- Where it goes: under the flange of a fifteen-pin feedback socket, on a flat milled seat that narrows with the casting's draft, from about 33 mm wide at one end of the flange to about 31.5 mm near the other.
- It keeps oily coolant out of the encoder space below (IP65 with the plug in).
- Socket flange: 33 mm square with 3.5 mm corner radii.
- Screws: four M3 on a 26 mm square, with spring washers, into blind threads.
- The socket's rear body, 19 mm across, passes through a 19.5 mm hole in the seat.
- No metal stop limits the squeeze.
- Quantity: 6,000 a year.

A flat joint between two flat faces needs only a sheet gasket, cut on a steel-rule die. NBR stands the oil in the coolant.

The sheet is 1 mm thick, and the screws are tightened until it is about 0.8 mm. Thicker rubber would let the flange bow between its corners and the screws lose more tension as it settles; the spring washers take up what remains.

The outline matches the flange, 33 mm square, so no rubber sticks out past it to be caught. At the seat's narrow end flange and gasket overhang by about 0.7 mm a side; at least 6 mm of rubber still lies on the seat all round the opening. The opening is 19.5 mm, the same as the hole below. The screw holes are 3.2 mm, a close fit that centres the gasket on its screws and leaves 1.9 mm of rubber to the outside edge, the narrowest place.

The model, in build123d:

```python
"""Socket gasket."""

from build123d import *

FEEDBACK_HOLE = 19.5
GASKET_T = 1
FEEDBACK = dict(flange=33, t=2.5, screws=26, shell=27, bore=23.5, h=18, rear=19)  # YD28 pattern
M3 = dict(d=3, pitch=0.5, clear=3.4, close=3.2, drill=2.5, tapped=7, drilled=8.5)


def square(side, x=0, y=0):
    return [(x + i * side / 2, y + j * side / 2) for i, j in ((1, 1), (-1, 1), (-1, -1), (1, -1))]


def gasket_outline(size, opening):
    with BuildSketch() as sketch:
        RectangleRounded(size["flange"], size["flange"], 3.5)
        Circle(opening / 2, mode=Mode.SUBTRACT)
        with Locations(square(size["screws"])):
            Circle(M3["close"] / 2, mode=Mode.SUBTRACT)
    return sketch.sketch


with BuildPart() as gasket:
    extrude(gasket_outline(FEEDBACK, FEEDBACK_HOLE), GASKET_T)

result = gasket.part
```
